A disposable plastic tray is hung on an upright deck before each run, over a turning shaft. Design the piece on the deck that guides the tray into place and keeps it from twisting. Zero is the shaft's axis and the deck's face. The tray's opening is 47 × 89, long side upright, with fully round ends. The tray is 1 thick and its back stands 24 off the deck. The shaft is Ø25 at the deck and Ø24 further out. The deck is 10 thick, with M4 threads at (-9, -33) and (9, 33). Soft lines cross in front, 38 off the deck. Expect a 50 N push by hand, 37 °C, damp air and wiping with disinfectant. The thin tray must not be scraped. 150 a year.

A round boss would centre the tray but let it twist; an oblong one does both jobs. The fitting is 46 × 88 with round ends, 0.5 clear all round in the tray's opening. With a square front edge, a tray held more than 0.5 off centre would land on that edge and be scraped. So the outline's front edge has a 2 mm chamfer, which leads the tray on from up to 2.5 off centre. It leaves 3 mm of full outline in front of the tray and 2 mm of wall beside the screws' counterbores.

It is 30 high. The tray's front is at 25, so 5 mm stand through it to catch the opening, and the lines at 38 stay clear by 8.

Acetal is smooth against a thin tray, takes up little water and needs no coating. It is milled from plate, since the shape is a plain outline with holes.

The Ø27 bore leaves 1 mm round the shaft at the deck. Two screw holes have Ø8 counterbores down to 12 mm, so the heads lie deep below the top. An M4 × 20 then puts 8 mm of thread into the 10 mm deck. The 50 N push is small for both screws.

CAD program (CadQuery, mm):

```python
"""Tray fitting. The oblong boss that locates the set's tray."""

import cadquery as cq

TUBE_LEVEL = 30
FITTING = (46, 88)
LEAD_IN = 2  # chamfer round the front edge, which guides the tray on
FITTING_SCREWS = [(-9, -33), (9, 33)]
CLEAR = {3: 3.4, 4: 4.5, 5: 5.5, 6: 6.6, 8: 9, 12: 12.5}

result = (
    cq.Workplane("XY")
    .slot2D(FITTING[1], FITTING[0], 90)
    .extrude(TUBE_LEVEL)
    .faces(">Z")
    .edges()
    .chamfer(LEAD_IN)
    .faces(">Z")
    .workplane(origin=(0, 0, TUBE_LEVEL))
    .hole(27)
    .pushPoints(FITTING_SCREWS)
    .cboreHole(CLEAR[4], 8, TUBE_LEVEL - 12)
)
```
